Small gear for the motor shaft of a toy quadcopter's rotor drive, reduction 4.8 to 1. Measure from the motor's front face and its axis.

- Shaft: 1 mm, knurled, projecting 4 mm.
- Mating gear: an acetal crown gear with 48 teeth, module 0.3, 20° pressure angle, lying above the shaft with its teeth down. Its toothed ring crosses the shaft between 1.4 and 2.1 mm from the motor's face. Tooth tips are 1.32 mm above the axis and the bottoms of the spaces 2.07 mm. At rest the crown gear sinks by 0.1 mm.
- Peak torque 1.35 mN·m, speed up to 50,000 rpm, no lubrication after assembly.

It must stay on the shaft by itself. Each aircraft has four, so 400,000 a year.

48 teeth at 4.8 to 1 leave ten for the pinion. Ten standard teeth at 20° would be undercut, so the profile is shifted outward by 0.4 module, which removes nearly all of it. The outside diameter becomes 3.84 mm. That leaves 0.15 mm to the bottom of the crown gear's spaces, and 0.05 mm when the gear sinks.

Peak tooth force is 1.35 / 1.5 = 0.9 N. PA6 is tough enough for that, and runs well dry against acetal. It also stretches without cracking: the bore is 0.95 ±0.03 mm on a 1 mm knurl, so the press fit alone holds the gear. The root diameter of 2.34 mm leaves 0.7 mm of wall round the bore.

At 3 mm long and 0.4 mm off the motor's face, it overlaps the crown's ring by at least 1 mm on both sides. The axial position therefore isn't critical. At this volume it is moulded in a precision tool.

The model, in build123d:

```python
"""Pinion. z runs along the shaft, away from the motor; z = 0 is the end nearest the motor, 0.4 mm off its front face."""

import math
from build123d import *

MODULE = 0.3
PINION_TEETH = 10
PRESSURE = math.radians(20)
SHIFT = 0.4
DEDENDUM = 1.5
MOTOR_SHAFT_D = 1
PINION_L = 3
PINION_PRESS = 0.05


def polar(r, angle, centre=(0, 0)):
    return centre[0] + r * math.cos(math.radians(angle)), centre[1] + r * math.sin(math.radians(angle))


PITCH_R = MODULE * PINION_TEETH / 2
BASE_R = PITCH_R * math.cos(PRESSURE)


def tooth_half(r):
    """Half the angle that a pinion tooth takes up at radius r, in radians."""
    involute = lambda r: math.tan(a := math.acos(min(BASE_R / r, 1))) - a
    return (math.pi / 2 + 2 * SHIFT * math.tan(PRESSURE)) / PINION_TEETH + involute(PITCH_R) - involute(r)


base, root, tip = BASE_R, PITCH_R + (SHIFT - DEDENDUM) * MODULE, PITCH_R + (SHIFT + 1) * MODULE
half = lambda r: math.degrees(tooth_half(r))
radii = (base, PITCH_R + 0.1, tip)
with BuildPart() as pinion:
    with BuildSketch():
        with BuildLine():
            for k in range(PINION_TEETH):
                a, step = k * 360 / PINION_TEETH, 360 / PINION_TEETH
                for s in (-1, 1):
                    Line(polar(root, a + s * half(base)), polar(base, a + s * half(base)))
                    ThreePointArc(*(polar(r, a + s * half(r)) for r in radii))
                Line(polar(tip, a - half(tip)), polar(tip, a + half(tip)))
                Line(polar(root, a + half(base)), polar(root, a + step - half(base)))
        make_face()
        Circle((MOTOR_SHAFT_D - PINION_PRESS) / 2, mode=Mode.SUBTRACT)
    extrude(amount=PINION_L)

result = pinion.part
```
